A ring of 6 to 12 mm bar has to find a 13 mm slot on the bow of an underwater vehicle, flown by a beginner. This piece leads it in and carries two long feelers.

It hangs under a plate 6 mm thick. Datum: centre line, upper face; y forward along the plate from its bend, z up and square to the plate, mm. The plate slopes 25 degrees down towards the bow and ends at y = 86. The 13 mm slot lies above it on the centre line, from y = 64 to 93. M4 screws come down at (±15, 74) and (±46, 68). A shackle slides forward over the upper face, so stay below z = −1.

The feelers are 16 wide and 10 thick at the root, which lies at (±57, 100.4, −8.3). They point forward, 30 degrees below the plate's plane. Each is rolled 45 degrees, and its flat seat, 2.5 from that axis, faces inwards and up. Its M4 screws are 6 and 25 from the root. A crash puts 70 N, level and aft, on one tip, 138 from the root.

Sea water. One piece.

The feelers' seats are tilted two ways. Milling them would take several set-ups for one piece, so I print the block in PA12 powder, which is tough and needs no supports.

The body is 12 mm thick and lies flat against the plate. Its front is a vee 104 mm wide, with flanks 32 degrees off the cross direction, narrowing to a slot 14 mm wide. Each side stands 0.5 mm back from the slot it serves, so the bar runs on that slot's sides. Behind the slot a web joins both halves.

Each feeler has a pad 15 mm wide and 12 mm thick. In a crash about 40 N of the 70 N pry the feeler off its seat, so the outer screw sees up to 40 × 138 / 25 = 220 N. I don't trust a thread in nylon with that and use brass inserts 8 mm long, in 10 mm deep holes. The plate's screws pass right through. Everything is cut off at z = −1 for the sliding shackle.

CAD program (CadQuery, mm):

```python
"""Guide block. Origin and z are the brief's, but y points aft. The slope is the plate ahead of its bend, the knee."""

import math
import cadquery as cq

SIDES = (-1, 1)  # starboard, port
CLEAR = {2: 2.4, 3: 3.4, 4: 4.5, 5: 5.5, 6: 6.6}
M4_NUT_D = 5
M4_NUT_HOLE_L = 10
FORE_FOOT = 382
SHEET_T = 3
BASE_Z = FORE_FOOT + SHEET_T
KNEE_Y = -218
DIP = 25
YOKE_T = 6
BLOCK_T, BLOCK_SCREWS = 12, [(s * x, u) for s in SIDES for x, u in ((15, 74), (46, 68))]
BLOCK_HALF = [(54, 46, 4), (54, 98, 3), (52, 122, 1.5), (7, 94, 4), (7, 54, 5)]  # its vee of 32 degrees reaches the prongs
PRONG_X, PRONG_TOP, PRONG_DIP, PRONG_L, PRONG_W = 57, (-305.5, 335), 55, 138, 16
PRONG_T, PRONG_ROOT, PRONG_HOLES = 5, 10, (6, 25)  # it tapers from its root; 70 N on one tip give 35 MPa
PAD_FROM, PAD_TO, PAD_W, PAD_T, PAD_NOSE = -11, 32, 15, 12, 6


def outline(plan, corners):
    """A closed outline on plan through (x, y, r) corners, each rounded to r."""
    ends = []
    for before, (x, y, r), after in zip(corners[-1:] + corners, corners, corners[1:] + corners[:1]):
        at = cq.Vector(x, y)
        a, b = (cq.Vector(*before[:2]) - at).normalized(), (cq.Vector(*after[:2]) - at).normalized()
        half = a.getAngle(b) / 2
        back = r / math.tan(half)
        ends.append((at + a * back, at + (a + b).normalized() * (r / math.sin(half) - r), at + b * back))
    plan = plan.moveTo(ends[-1][2].x, ends[-1][2].y)
    for start, middle, end in ends:
        plan = plan.lineTo(start.x, start.y).threePointArc((middle.x, middle.y), (end.x, end.y))
    return plan.close()


def both_halves(half):
    """The corners of an outline that is symmetric about x = 0."""
    return half + [(-x, y, r) for x, y, r in reversed(half)]


def ahead(corners):
    """Places given ahead of the knee, in the slope's own x and y."""
    return [(x, -u, *rest) for x, u, *rest in corners]


def downhill(dip):
    """The direction forward and down by dip."""
    return cq.Vector(0, -math.cos(math.radians(dip)), -math.sin(math.radians(dip)))


SLOPE = cq.Location((0, KNEE_Y, BASE_Z), (1, 0, 0), DIP)
PRONGS = [
    cq.Plane((s * PRONG_X, *PRONG_TOP), downhill(PRONG_DIP), cq.Vector(s, 0, 0) + downhill(PRONG_DIP + 90))
    for s in SIDES
]

prongs, seat = [SLOPE.inverse * cq.Location(prong) for prong in PRONGS], -PRONG_T / 2

block = outline(cq.Workplane("XY").workplane(offset=-YOKE_T), ahead(both_halves(BLOCK_HALF))).extrude(-BLOCK_T)

# pads that set the prongs in a vee
pad = (
    cq.Workplane("XZ")
    .polyline([
        (PAD_FROM, seat),
        (PAD_FROM, seat - PAD_T),
        (PAD_TO - PAD_NOSE, seat - PAD_T),
        (PAD_TO, seat - PAD_T + PAD_NOSE),
        (PAD_TO, seat),
    ])
    .close()
    .extrude(PAD_W / 2, both=True)
)
for prong in prongs:
    block = block.union(pad.val().moved(prong))

# room for a prong, and the holes where its screws enter the guide block
screws = (
    cq.Workplane("XY", origin=(0, 0, seat))
    .pushPoints([(at, 0) for at in PRONG_HOLES])
    .circle(M4_NUT_D / 2)
    .extrude(-M4_NUT_HOLE_L)
)
room = (
    cq.Workplane("XY", origin=(PRONG_L / 2 - 0.3, 0, seat))
    .box(PRONG_L, PRONG_W + 0.6, 2 * PRONG_ROOT, centered=(True, True, False))
    .union(screws)
)
for prong in prongs:
    block = block.cut(room.val().moved(prong))

# the shackle slides over the pads
block = block.cut(cq.Workplane("XY").workplane(offset=-1).rect(400, 600).extrude(100))

block = block.cut(
    cq.Workplane("XY")
    .workplane(offset=-YOKE_T)
    .pushPoints(ahead(BLOCK_SCREWS))
    .circle(CLEAR[4] / 2)
    .extrude(-BLOCK_T)
)

result = block
```
